When our pool robot is lifted out, its water leaves through slots in the floor. In the pool, those slots must stay shut, or the pump draws dirty water past the filters. Please design the closure for one side.

Datum: the middle of the slotted field, on the floor's underside. Ten slots, each 32 mm in x and 10 mm in y, fill x ±16 and y ±67.25. Two collars, 8 mm across and 1.3 mm high, stand at x -25, y ±40.5; each takes a screw with a 15 mm washer. The floor's edge is at x 23.5. The pool floor is 13 mm below.

The pump's suction pulls upward. On lifting, 100 mm or more of water presses down, and the slots should open at once, with no spring. Chlorine, sun, sand; 40,000 a year.

A plain rubber door does this without a hinge: suction shuts it, and the water's weight opens it. Silicone stays soft in chlorine and sun, and a flat sheet needs only a die.

The flap is 52 × 141 mm. It laps the slots by about 3 mm at the free edge and the ends. On the fixed side it reaches back past the collars. At 1.5 mm thick it bridges the 10 mm slots under suction. Beyond the washers, though, some 36 mm hang free, and 100 mm of water, about 1 kPa, folds that down easily.

Its two holes are 7.7 mm, a little under the 8 mm collars, so it stays put until the screws are in. The collars are 0.2 mm lower than the sheet: the washers pinch it lightly and then seat, so overtightening can't cut it. The corners are rounded to 3 mm.

The part in build123d (millimetres):

```python
"""Drain flap. Fixed along its -x edge: the suction shuts it, and the water's weight opens it like a door.

The origin is the middle of the sheet, 7 mm toward -x from the middle of the slotted field; z = 0 lies against the floor's underside, and z points down.
"""

import math
from build123d import *

BOTH = (-1, 1)
DRAFT = 1
BOSS_D = 8.6
IDLER_Y = 42
ECCENTRIC = 1.5
IDLER_POST_Y = IDLER_Y - ECCENTRIC
DRAIN_FLAP_X = 135
DRAIN_FLAP = (52, 141)
DRAIN_SCREW_X = 117
FLAP_T = 1.5
DRAIN_AT = [(sx * DRAIN_SCREW_X, sy * IDLER_POST_Y) for sx in BOTH for sy in BOTH]


def slope(angle):
    return math.tan(math.radians(angle))


def pins(plane, spots, d, length, draft=DRAFT, mode=Mode.ADD):
    """Round bosses or holes of diameter d on the plane, which narrow by their draft."""
    stand = (Align.CENTER, Align.CENTER, Align.MIN)
    with Locations(*[plane.location * Pos(*spot) for spot in spots]):
        if draft:
            return Cone(d / 2, d / 2 - length * slope(draft), length, align=stand, mode=mode)
        return Cylinder(d / 2, length, align=stand, mode=mode)


def holes(plane, spots, d, depth, draft=0):
    return pins(plane, spots, d, depth, draft, Mode.SUBTRACT)


def pad(plane, at, length, width, height, draft=DRAFT, radius=0, mode=Mode.ADD):
    """An oblong pad or pocket on the plane, which narrows by its draft."""
    with BuildSketch(plane) as outline:
        with Locations(at):
            RectangleRounded(length, width, radius) if radius else Rectangle(length, width)
    return extrude(outline.sketch, height, taper=draft, mode=mode)


DRAIN_FLAP_HOLES = [(x - DRAIN_FLAP_X, y) for x, y in DRAIN_AT if x > 0]
DRAIN_HOLE_D = BOSS_D - 0.9

with BuildPart() as flap:
    pad(Plane.XY, (0, 0), *DRAIN_FLAP, FLAP_T, 0, 3)
    holes(Plane.XY, DRAIN_FLAP_HOLES, DRAIN_HOLE_D, FLAP_T)

result = flap.part
```
